This is the right-hand wall of a gas-tight storage cabinet. It carries half the load of five shelves, 200 kg, through strips joined to its inner face, and holds the gas fittings. We need 200 a year, fit for wiping with isopropanol.

Datum: outer face, cabinet front, bottom edge. Sizes run inward, back and up.

- The cabinet is 650 deep. The back wall is 1 mm thick, its rear face at 649 back and its edge 2 inward.
- The floor has a 25 deep edge flange against this wall, and its front face is flush with the cabinet front. The roof's flange touches from 1725 up. The top cover starts at 1755.
- The door's corner sweeps to 5.1 inward as it opens. The wall should screen the door's edge and offer no sharp front edge.
- Three M16 fittings with 26 mm rubber washers pass through at (back, up): (380, 1565), (380, 1692) and (540, 1590).

The wall is one 1.0 mm sheet of 304 stainless, laser cut and bent, 1752 mm high. That leaves a 3 mm gap under the cover.

At the front I fold the sheet back on itself as an open hem, 10 mm deep and 4 mm thick overall. It gives a rounded, stiff edge beside the door and stays 1.1 mm clear of the door's sweep. A thicker box edge would be hit. The hem is cut away over the lowest 25.5 mm, where the floor's front corner needs the room. The bare edge left there is welded to that corner and dressed smooth.

At the rear a 20 mm flange turns in behind the back wall and overlaps it by 18 mm, enough for spot welds and sealant. The floor and roof bring their own flanges, so the top and bottom edges stay plain.

The three holes are 16.5 mm, a quarter of a millimetre clear around each fitting, and the 26 mm washers cover them. The shelf load runs down in the plane of the sheet, where it is strong.

CAD program (OpenSCAD, mm):

```openscad
// Right side.

$fn = 96;

DEPTH = 650;
HEIGHT = 1900;
BASE = 100;
PLINTH = 25;
FASCIA = 45;
SHEET = 1;
CORNER_GAP = 0.5;
HEM = 10;
LIP = 20;
COVER_Z = HEIGHT - FASCIA;
GAP = 3;
METER_Y = 380;
METER_Z = 1665;
INLET_Y = 540;
INLET_Z = 1690;
PORTS = 127;
NECK_D = 16;

holes = [[METER_Y, METER_Z], [METER_Y, METER_Z + PORTS], [INLET_Y, INLET_Z]];

hem_x = -3.5 * SHEET;
bend = 2 * SHEET; // outer bend radius
eps = 0.01;

function arc(c, r, from, to) =
    let (n = ceil($fn * abs(to - from) / 360))
    [for (i = [0:n]) let (a = from + (to - from) * i / n) c + r * [cos(a), sin(a)]];

module panel() {
    back = [-bend, DEPTH - bend];
    front = [-bend, bend];

    linear_extrude(COVER_Z - GAP - BASE)
        polygon(concat(
            [[-LIP, DEPTH]],
            arc(back, bend, 90, 0),
            arc(front, bend, 0, -180),
            [[hem_x - SHEET / 2, HEM], [hem_x + SHEET / 2, HEM]],
            arc(front, bend - SHEET, 180, 360),
            arc(back, bend - SHEET, 0, 90),
            [[-LIP, DEPTH - SHEET]]
        ));
}

// the hem stops above the floor
module notch() {
    translate([0, 0, -eps])
        linear_extrude(PLINTH + CORNER_GAP + eps) {
            square([HEM, 4 * SHEET], center = true);
            translate([hem_x, 0])
                square([2 * SHEET, 2 * (HEM + eps)], center = true);
        }
}

module necks() {
    for (p = holes)
        translate([0, p[0], p[1] - BASE])
            rotate([0, 90, 0])
                cylinder(r = NECK_D / 2 + 0.25, h = 4 * SHEET, center = true);
}

difference() {
    panel();
    notch();
    necks();
}
```
